Hold a fibre ferrule against a moulded lens block, inside an optical plug, for the life of the cable.

Datum (mm): the joint between the two, on the fibres' axis; x into the ferrule, z towards the circuit board.

- Lens block: catch face at x -7.3, 8.2 wide, from z -0.6 to the board, past a sloped step at z -1 to -0.6 from the block's end at x -7.5; the block's back is at z -1.5, its edges chamfered 0.4.
- Ferrule: rear face at x 8, 7 wide and 3 high. A rubber sleeve, 4 wide and 1.6 high, leaves the middle of that face.
- Force along x: 7.8 to 11.8 N, acting near the fibres' axis so that the joint does not tilt open.
- Fitted by a straight push towards the board, after the ferrule is in place.
- Room: z -2.6 to the board at 1.75; width 9.7.
- Up to about 80 °C. Output is 200,000 a year.

There is about 1 mm between the lens block's back and the limit of the room, so a flat strip bent into a shallow C suits better than a coil spring. It is 301 spring steel, 0.25 x 8, notched and formed from strip.

Each jaw leans in by 30° and ends in a nose near the fibres' height. The tips then flare out, so the clip opens itself as it is pushed on.

Free, the noses stand 0.6 closer than the 15.3 they must span. With the back about 17.6 long and the noses 2.6 above it, the force is about 0.6 x 190,000 x 0.0104 / (2.6² x 17.6) = 10 N, to be confirmed by test.

The rear jaw is forked by 4.4 to pass the 4 mm sleeve. That leaves 3.6 of width, where bending stays at about 700 MPa in use. On fitting, the front nose rides over the block's end, 0.2 proud of the catch face, so the clip opens by 0.8 and bending peaks at about 700 x 0.8 / 0.6 = 930 MPa. The strip must therefore be full hard, with a yield of at least 965 MPa. Inner bends are 1 mm, four thicknesses.

CAD program (CadQuery, mm):

```python
"""Ferrule clip."""

from math import cos, radians, sin, tan
import cadquery as cq

LENS_L = 7.5
MT_L = 8
CLIP_T, CLIP_R, CLIP_W, CLIP_FORK, FORK_X, CLIP_Z, CLIP_BITE = 0.25, 1, 8, 4.4, 6.8, -2.4, 0.3
CLIP_LEAN = 30
CLIP_LEG = 3
CLIP_TIP = 1.2
CLIP_CATCH = 0.2


def strip(path, inner_radius, thickness):
    """The section of a bent strip, from its middle line."""
    radius = inner_radius + thickness / 2
    points = [cq.Vector(x, z) for x, z in path]
    ways = [(b - a).normalized() for a, b in zip(points, points[1:])]

    # Points along the middle line, each with its direction: the ends, and three on every bend
    stations = [(points[0], ways[0])]
    for corner, u, v in zip(points[1:-1], ways, ways[1:]):
        half = u.getAngle(v) / 2
        setback = radius * tan(half)
        middle = corner + (v - u).normalized() * (radius / cos(half) - radius)
        stations += [(corner - u * setback, u), (middle, (u + v).normalized()), (corner + v * setback, v)]
    stations.append((points[-1], ways[-1]))

    left, right = [
        [(p.x - d.y * offset, p.y + d.x * offset) for p, d in stations]
        for offset in (thickness / 2, -thickness / 2)
    ]
    section = cq.Workplane("XZ").moveTo(*right[0])
    for side in (left, right[::-1]):
        section = section.lineTo(*side[0])
        for i in range(1, len(side) - 1, 3):
            section = section.lineTo(*side[i]).threePointArc(side[i + 1], side[i + 2])
        section = section.lineTo(*side[-1])
    return section.close()


def clip_path():
    """The middle of the clip's strip: at each end a jaw leans in to a nose at the fibres' height, and flares out. It is drawn as it springs free."""
    back, angle = CLIP_Z + CLIP_T / 2, radians(CLIP_LEAN)
    nose = CLIP_T / 2 - (CLIP_R + CLIP_T / 2) * (1 / cos(angle) - 1) - CLIP_BITE
    jaw = [(nose + CLIP_LEG * sin(angle), back), (nose, back + CLIP_LEG * cos(angle)), (nose + CLIP_TIP * sin(angle), back + (CLIP_LEG + CLIP_TIP) * cos(angle))]
    return [(CLIP_CATCH - LENS_L - x, z) for x, z in jaw[::-1]] + [(MT_L + x, z) for x, z in jaw]


clip = strip(clip_path(), CLIP_R, CLIP_T).extrude(CLIP_W / 2, both=True)

# The rear jaw is forked round the ferrule's boot
fork = (
    cq.Workplane("XY")
    .box(MT_L, CLIP_FORK, 2 * MT_L, centered=(False, True, True))
    .edges("|Z")
    .fillet(2 * CLIP_T)
    .translate((FORK_X, 0, 0))
)

result = clip.cut(fork)
```
